A radar that measures a drone's height over the crop hangs in front of a sloping tank face. This bracket joins the two. The origin is midway between the tank's inserts, on their seats.

- Two M5 inserts, 50 mm apart across the aircraft, on a face that rises forward at 33°. Their flanges hold the bracket 1 mm off the plastic.
- The radar weighs 350 g and must look straight down. Its flange is 96 × 56 mm with two M4 screws 84 mm apart. Its axis is 75 mm forward of the origin and its seat 14.5 mm above it.
- The tank passes 21 mm above the back edge of that seat, and 53 mm above it at the screws. The screws come from below.
- Landings at 1.8 g, rotor vibration, spray.
- 100 a year.

One bend of 33° turns the slope into a level shelf, so the radar looks straight down without shims. The blank is laser-cut from 3 mm 5052, which takes the 4 mm inner bend radius without cracking, then bent and anodised.

At 1.8 g the radar pulls 6.2 N at 75 mm, or 0.46 N·m. Across the insert holes that is under 4 MPa. The thickness is there for stiffness; the response to rotor vibration is still to be tested.

The bracket is 100 mm wide, 2 mm more than the radar's flange on each side. The shelf is 74 mm long, with the screw holes 46 mm from the bend, so its front edge ends flush with the flange. Its front corners are rounded to 8 mm.

So that nobody has to hold a nut with a spanner between shelf and tank, the shelf's two 5.4 mm holes take pressed-in M4 clinch nuts. An M4 clinch nut needs about 7 mm from its centre to the edge, or the edge bulges and the nut holds poorly. A bracket as wide as the flange would leave only 6 mm; at 100 mm there are 8 mm. The foot has 5.5 mm holes for the M5 screws.

The model, in OpenSCAD:

```openscad
// Radar bracket, drawn upside down: from the inserts' seats at z = 0, +z points away from the tank, down and forward, and +y up the slope.

$fn = 96;

CLEAR_5 = 5.5;  // M5 clearance hole
CLINCH_4 = 5.4;  // hole for an M4 self-clinching nut
SUMP_Z = 232;
FRONT_SLOPE = [[0, -58, SUMP_Z], -90, -57];
RADAR_BRACKET = [100, 52, 74];  // width, foot and shelf; the width leaves 8 mm from the clinch nuts' centres to the side edges
RADAR_T = 3;
RADAR_INSERTS = 50;
RADAR_REACH = 46;
RADAR_SCREWS = 84;
RADAR_CORNER = 8;
RADAR_BEND = 90 + FRONT_SLOPE[2];
RADAR_LEG = 30;  // from the inserts to the bend
RADAR_BEND_R = 4;  // the bend's inner radius

width = RADAR_BRACKET[0];
foot = RADAR_BRACKET[1];
shelf = RADAR_BRACKET[2];
bend_steps = 16;
eps = 0.01;

// A point of the bend, as [y, z], at radius r and angle a from the foot.
function bend(r, a) = [RADAR_LEG + r * sin(a), RADAR_T + RADAR_BEND_R - r * cos(a)];

// The frame of the bracket's level leg, in the bracket's own: z = 0 is its upper face when fitted, and +y points forward from the bend.
module radar_shelf() {
    translate([0, RADAR_LEG, RADAR_T + RADAR_BEND_R])
        rotate([RADAR_BEND, 0, 0])
            translate([0, 0, -RADAR_T - RADAR_BEND_R])
                children();
}

module hole(d) {
    translate([0, 0, -eps])
        cylinder(d = d, h = RADAR_T + 2 * eps);
}

// The bent sheet from the side, x along the bracket's y.
module profile() {
    outer = RADAR_BEND_R + RADAR_T;
    along = shelf * [cos(RADAR_BEND), sin(RADAR_BEND)];
    polygon(concat(
        [[RADAR_LEG - foot, 0]],
        [for (i = [0:bend_steps]) bend(outer, RADAR_BEND * i / bend_steps)],
        [bend(outer, RADAR_BEND) + along, bend(RADAR_BEND_R, RADAR_BEND) + along],
        [for (i = [bend_steps:-1:0]) bend(RADAR_BEND_R, RADAR_BEND * i / bend_steps)],
        [[RADAR_LEG - foot, RADAR_T]]
    ));
}

// What rounding takes off the shelf's front corner on side s.
module corner(s) {
    translate([0, 0, -eps])
        linear_extrude(RADAR_T + 2 * eps)
            difference() {
                translate([s * width / 2, shelf])
                    square(2 * RADAR_CORNER, center = true);
                translate([s * (width / 2 - RADAR_CORNER), shelf - RADAR_CORNER])
                    circle(RADAR_CORNER);
            }
}

difference() {
    rotate([90, 0, 90])
        linear_extrude(width, center = true)
            profile();
    for (s = [-1, 1]) {
        translate([s * RADAR_INSERTS / 2, 0, 0])
            hole(CLEAR_5);
        radar_shelf() {
            corner(s);
            translate([s * RADAR_SCREWS / 2, RADAR_REACH, 0])
                hole(CLINCH_4);
        }
    }
}
```
